On a rover's wheel, the tyre slides onto the rim from the inner side. This piece then closes that side and holds the tyre against its own air pressure.

Datum: the rim's inner face, on the wheel's axis; mm.

- Rim: bore 70, tyre seat 84, six M3 threads on a 77 circle, 11 deep.
- The tyre's side needs support up to 96 across.
- At one place the tube's valve crosses the rim's wall, between 3 and 9 deep from the face.
- The rover's fixed deck begins 7 away from the face, and the wheel turns past it.
- It must come off with a hand tool for a puncture.
- Dry indoor use; two a year.

With only 7 mm to the fixed deck, the ring and its screws must stay thin. I make the ring 3 thick and sink the six M3 heads flush, which leaves 4 mm of running gap.

The outside is 96 across, to cover the tyre's side, with a 1 mm chamfer. A spigot of 69.9 enters the rim's 70 bore and centres the ring, so the screws only clamp. The spigot is 2 long. The valve starts 3 deep, so the spigot can run all the way round without a notch, and the ring fits in any of its six positions.

The bore is 66. Turning from thick 6061 tube wastes little, and ring and spigot come from one set-up. The countersunk holes are drilled in a jig.

A slow puncture can leave air in the tube, and that air pushes on the ring. Let it all out at the valve before loosening the first of the six screws, or the ring can fly off with the last ones. Whoever mends the puncture won't have this page at hand, so the ring itself says it: LET ALL AIR OUT BEFORE LOOSENING SCREWS, laser-marked on the deck side in letters 3 high. The text runs round the 5 mm band between the screw heads and the chamfer, where anyone who puts a key to the screws sees it.

CAD program (CadQuery, mm):

```python
"""Rim ring. Its deck side lies on z = 0 and the rim's inner face on z = 3; z runs into the rim."""

import cadquery as cq

CLEAR = {2: 2.3, 2.5: 2.8, 3: 3.4, 3.5: 3.8, 4: 4.5, 6: 6.6}
SUNK_HEAD = {3: (6.72, 2), 6: (13.44, 4)}  # ISO 10642: diameter, key
LEAD_IN = 0.5
RIM_D = 96
RIM_EDGE = 1
RIM_BORE = 70
RIM_HOLES = 6
RIM_CLOCK = 30
RING_T = 3
RING_PCD = 77
RING_SPIGOT = 2
RING_BORE = 66

RING_SPIGOT_D = RIM_BORE - 0.1

rim_r, spigot, bore = RIM_D / 2, RING_SPIGOT_D / 2, RING_BORE / 2
rim_ring = (
    cq.Workplane("XZ")
    .polyline([
        (bore, 0),
        (rim_r - RIM_EDGE, 0),
        (rim_r, RIM_EDGE),
        (rim_r, RING_T),
        (spigot, RING_T),
        (spigot, RING_T + RING_SPIGOT - LEAD_IN),
        (spigot - LEAD_IN, RING_T + RING_SPIGOT),
        (bore, RING_T + RING_SPIGOT),
    ])
    .close()
    .revolve(360, (0, 0, 0), (0, 1, 0))
    .faces("<Z")
    .workplane(origin=(0, 0, 0))
    .polarArray(RING_PCD / 2, -(RIM_CLOCK + 30), 360, RIM_HOLES)
    .cskHole(CLEAR[3], SUNK_HEAD[3][0], 90)
)

# Laser-marked on the deck side, outside the screw heads: LET ALL AIR OUT BEFORE LOOSENING SCREWS
result = rim_ring
```
